Each side broom of a floor sweeper rides up and down on a carriage that also holds its motor.

All places are from the broom's axis; the machine's middle is "inboard".

- The motor stands on top, its shaft pointing down: 25.8 spigot, four M5 on a 48 circle at 45°.
- Two upright rods of 12 mm lie 86 inboard, 45 fore and aft. Their ball bushes sit on top, each with an oblong flange 42 × 26, lying inboard to outboard, and two M4 screws 32 apart.
- A pair of lugs for the lifting actuator is welded on top, 55 inboard.
- The actuator can pull 500 N while the broom, which is 340 across, is caught.
- It works just above a wet, gritty, salty floor.
- 400 a year are needed.

Salt and grit rule out relying on paint, so this is stainless 304. All its neighbours bolt or weld to one level, which makes a flat laser-cut plate enough. It is drilled, tapped and then tumbled to take the edges off.

The plate is 6 mm thick. That gives the bush screws a thread of one and a half diameters, and it carries the jam: 500 N × 55 mm is 27.5 N m from the lugs to the rods. Between and beside the rod holes 98 mm of width is left, so the stress is 47 MPa when the broom is caught at its middle. Caught at its outer rim, 170 further out, it is worse: 500 N × 225 mm is 112.5 N m, and the stress 191 MPa. That is still under the 205 MPa or so at which 304 yields, but with little to spare.

The outline follows the parts on it. It is 124 wide under the two bushes and narrows to 76 with large corners round the motor. The rods pass through 13 mm holes with half a millimetre to spare all round, so only the bushes guide.

The model, in OpenSCAD:

```openscad
// Carriage.

$fn = 96;

SIDES = [1, -1];
CARRIAGE_T = 6;
GUIDES = [[-86, 45], [-86, -45]];
eps = 0.1;

function polar(r, angle) = [r * cos(angle), r * sin(angle)];

function circle_of(d, count, first = 0) =
    [for (k = [0 : count - 1]) polar(d / 2, first + 360 * k / count)];

function xy(p) = [p[0], p[1]];
function unit(v) = v / norm(v);

// Centre of the arc of radius r that rounds corner p between its neighbours a and b.
function arc_centre(a, p, b, r) =
    let (u = unit(a - p), v = unit(b - p))
    p + (u + v) * r / abs(cross(u, v));

// A convex outline through corners [x, y, radius].
module outline(points) {
    n = len(points);
    hull()
        for (i = [0 : n - 1])
            translate(arc_centre(xy(points[(i + n - 1) % n]), xy(points[i]),
                                 xy(points[(i + 1) % n]), points[i][2]))
                circle(r = points[i][2]);
}

module holes(d, points) {
    for (p = points)
        translate([p[0], p[1], -eps])
            cylinder(d = d, h = CARRIAGE_T + 2 * eps);
}

function bush_screws() = [for (p = GUIDES, s = SIDES) [p[0] + s * 16, p[1]]];

// A flat piece with holes; a hole of a thread's own size is tapped.
difference() {
    linear_extrude(CARRIAGE_T)
        outline([
            [38, -38, 30], [38, 38, 30], [-64, 62, 10],
            [-112, 62, 10], [-112, -62, 10], [-64, -62, 10]
        ]);
    holes(26, [[0, 0]]);
    holes(5.5, circle_of(48, 4, 45));
    holes(13, GUIDES);
    holes(4, bush_screws());
}
```
